- Carries a video antenna's jack and a receiver aerial at the left edge of a drone's body.
- Datum: middle of the post's foot on the lower plate; x outward, y rearward, z up. The upper plate is at z = 25.
- Fixing: two M3 screws from below at y = ±4.
- Jack: 6.35 mm thread, nut outside. The centre of its outer seat is at (3, -14, 18.5). Its axis points outward, 15° up and 4° rearward. A hexagonal flange inside, 8 mm across flats and 2 thick, sits 6 mm behind the seat.
- The antenna is bent: its stem ends 146 mm along the jack's axis and 85 mm above it, which is 119 mm out from the seat, so the jack must not turn.
- Aerial: 4 mm stem along x at y = 5, z = 19, glued.
- A power lead passes under the jack, its top at z = 8.5.
- Handling knocks. 60 a year.

The jack sits ahead of the screws and above a lead, so the part is a post with a head that reaches forward. The post is 9 x 16 mm and 24.7 mm tall, 0.3 mm short of the upper plate, so it never props the plates apart. The head is 15.5 mm deep and leaves 9.2 mm free below for the lead.

Both faces of the head are cut square to the jack's tilted axis, so nut and flange bear flat. A hexagonal pocket, 8.3 mm across flats, holds the flange and stops the bent antenna from turning the jack. The thread passes a 6.85 mm hole and the aerial's stem a 4.3 mm one.

Threads in plastic would wear, so two 4 mm holes in the foot take heat-set inserts.

It is printed in PETG with its top on the bed, which puts the overhanging head down first.

The model, in CadQuery:

```python
"""Left antenna post. Carries a video jack and a receiver dipole between the plates"""

import math

import cadquery as cq

FOOT_H = 33
PLATE_T = 4
BODY_GAP = 25
FLOOR_Z = FOOT_H + PLATE_T  # upper face of the bottom plate
POST_AT, POST_SCREWS = (63, -5), (-4, 4)
SMA_AT = (66, -19, 55.5)
SMA_RISE = 15
SMA_YAW = 4
SMA_D = 6.35
SMA_WALL = 6
SMA_FLATS, SMA_FLANGE = 8, 2
DIPOLE_AT = (87, 0, 56)

home = cq.Location((-POST_AT[0], -POST_AT[1], -FLOOR_Z))
# z points out along the video antenna's jack, from the outer face of its post
jack_place = (
    home
    * cq.Location(SMA_AT)
    * cq.Location((0, 0, 0), (0, 0, 1), SMA_YAW)
    * cq.Location((0, 0, 0), (0, 1, 0), 90 - SMA_RISE)
)
jack, height = cq.Workplane(cq.Plane(jack_place)), BODY_GAP - 0.3

post = (
    cq.Workplane("XY")
    .box(9, 16, height, centered=(True, True, False))
    .edges("|Z")
    .fillet(2)
)
post = post.union(
    cq.Workplane("XY", origin=(-1, -11, height)).rect(14, 20).extrude(-15.5)
)

for z, depth in ((0, 8), (-SMA_WALL - SMA_FLANGE, -8)):  # flats square to the jack
    post = post.cut(
        jack.workplane(offset=z).center(0, -1.5).rect(24, 14.5).extrude(depth)
    )

# keeps the jack, and with it the bent mast, from turning
corner_r = (SMA_FLATS / 2 + 0.15) / math.cos(math.radians(30))
hexagon = [
    (corner_r * math.cos(math.radians(a)), corner_r * math.sin(math.radians(a)))
    for a in range(30, 390, 60)
]
post = post.cut(
    jack.workplane(offset=-SMA_WALL).polyline(hexagon).close().extrude(-SMA_FLANGE)
)
post = post.cut(jack.circle(SMA_D / 2 + 0.25).extrude(10, both=True))

post = post.cut(
    cq.Workplane("YZ", origin=(0, DIPOLE_AT[1] - POST_AT[1], DIPOLE_AT[2] - FLOOR_Z))
    .circle(2.15)
    .extrude(10, both=True)
)
post = post.cut(
    cq.Workplane("XY")
    .pushPoints([(0, y) for y in POST_SCREWS])
    .circle(2)
    .extrude(6)  # heat-set inserts
)

result = post
```
